Close the wiring tray in each top corner of a desktop 3D printer, so that the top looks flat and a technician can still open it. Positions are from the midpoint between the corner's two rods, y outward.

- The tray's recess is 1 mm deep. Its front edge is straight, at y -6.7. Its outer edge is an arc of radius 35 about y -15, running into straight sides that close at 60°. The front corners have 1 mm radii.
- Below the recess, the tray's floor lies 3.6 mm under the frame's top face.
- Screw heads 5.7 mm across, at x ±22.5, y 0, reach almost up to the top face.
- The floor has a 1.8 mm pilot hole, 5.6 mm deep, at (-12.6, -1.7), and is clear for 3.8 mm round the hole's centre.
- It carries no load, at room temperature.
- 9,000 a year.

This is a lid 1 mm thick, so it ends flush with the frame. Its edge stays 0.1 mm inside the recess all round. PLA is enough for an unloaded cover at room temperature. It prints with the visible face on the bed, which gives that face the smoothest finish.

One 2.2 mm tapping screw holds it. A 1 mm sheet can't hide a screw head, so a 7 mm boss reaches 2.6 mm down to the tray's floor. The head sinks 2 mm into it, and the screw clamps boss against floor instead of bending the lid. In printing, the floor of that sunk hole becomes a roof, so two stepped layers let the printer bridge it without support.

Two 6.2 mm holes clear the heads of the screws on the rods.

The model, in FreeCAD:

```python
"""Corner cover. Closes a wiring tray flush with the top frame.

The origin lies on the printer's axis, level with the lid's underside; the midpoint between the rods is at y = 147.
"""

import math

import FreeCAD as App
import Part
from FreeCAD import Vector

TOWER_R, ROD_PITCH = 147, 45
SIDES = (-1, 1)
PUSH_FIT = 0.2
LAYER = 0.2
M3_HEAD = 6.2
SMALL_HOLE = 2.5
SMALL_HEAD = 4.6
SIDE = 104
CORNER_R = 38
BOSS_D = 7
TOP_T = 11
TRAY_FLOOR, TRAY_Y, TRAY_RIM, TRAY_LEDGE, COVER_T = 7.4, 141.5, 3, 1.2, 1  # wiring tray in each corner
COVER_SCREW = (-12.6, 145.3)
COVER_SINK = 2


def corner_segment(inset, start):
    """What lies beyond y = start in the rear corner, inset from the outline."""
    side, radius, r = SIDE - inset, CORNER_R - inset, 1
    cos30, sin30 = math.cos(math.radians(30)), 0.5
    corner_y = 2 * (side - radius)  # centre of the large round corner
    x, y = (side - r - (start + r) * sin30) / cos30, start + r  # centre of the small one on the right

    front_right = Vector(x, start, 0)
    side_right = Vector(x + r * cos30, y + r * sin30, 0)
    rear_right = Vector(radius * cos30, corner_y + radius * sin30, 0)
    rear_left = Vector(-rear_right.x, rear_right.y, 0)
    side_left = Vector(-side_right.x, side_right.y, 0)
    front_left = Vector(-x, start, 0)
    edges = [
        Part.LineSegment(front_left, front_right),
        Part.Arc(front_right, Vector(x + r * cos30, y - r * sin30, 0), side_right),
        Part.LineSegment(side_right, rear_right),
        Part.Arc(rear_right, Vector(0, corner_y + radius, 0), rear_left),
        Part.LineSegment(rear_left, side_left),
        Part.Arc(side_left, Vector(-x - r * cos30, y - r * sin30, 0), front_left),
    ]
    return Part.Face(Part.Wire([edge.toShape() for edge in edges]))


def bridged_counterbore(hole, bore, depth):
    """A counterbore upward from z = 0, with a slot and a square below it, one layer each: the printer bridges it without support."""
    pocket = Part.makeCylinder(bore / 2, depth + LAYER, Vector(0, 0, -LAYER))
    for x in (-hole / 2 - bore, hole / 2):
        pocket = pocket.cut(Part.makeBox(bore, 2 * bore, LAYER, Vector(x, -bore, -LAYER)))
    square = Part.makeBox(hole, hole, LAYER, Vector(-hole / 2, -hole / 2, -2 * LAYER))
    return pocket.fuse(square).removeSplitter()


COVER_SCREW_AT = Vector(*COVER_SCREW, COVER_T - COVER_SINK)  # from the cover's underside

cover = corner_segment(TRAY_RIM + PUSH_FIT / 2, TRAY_Y - TRAY_LEDGE + PUSH_FIT / 2).extrude(Vector(0, 0, COVER_T))

boss_h = TOP_T - COVER_T - TRAY_FLOOR
cover = cover.fuse(Part.makeCylinder(BOSS_D / 2, boss_h, Vector(*COVER_SCREW, -boss_h))).removeSplitter()
cover = cover.cut(Part.makeCylinder(SMALL_HOLE / 2, boss_h + COVER_T + 2, Vector(*COVER_SCREW, -boss_h - 1)))

for side in SIDES:  # the heads of the rods' screws
    cover = cover.cut(Part.makeCylinder(M3_HEAD / 2, COVER_T + 2, Vector(side * ROD_PITCH / 2, TOWER_R, -1)))

cover = cover.cut(bridged_counterbore(SMALL_HOLE, SMALL_HEAD, COVER_SINK).translated(COVER_SCREW_AT))

result = cover
Part.show(result)
```
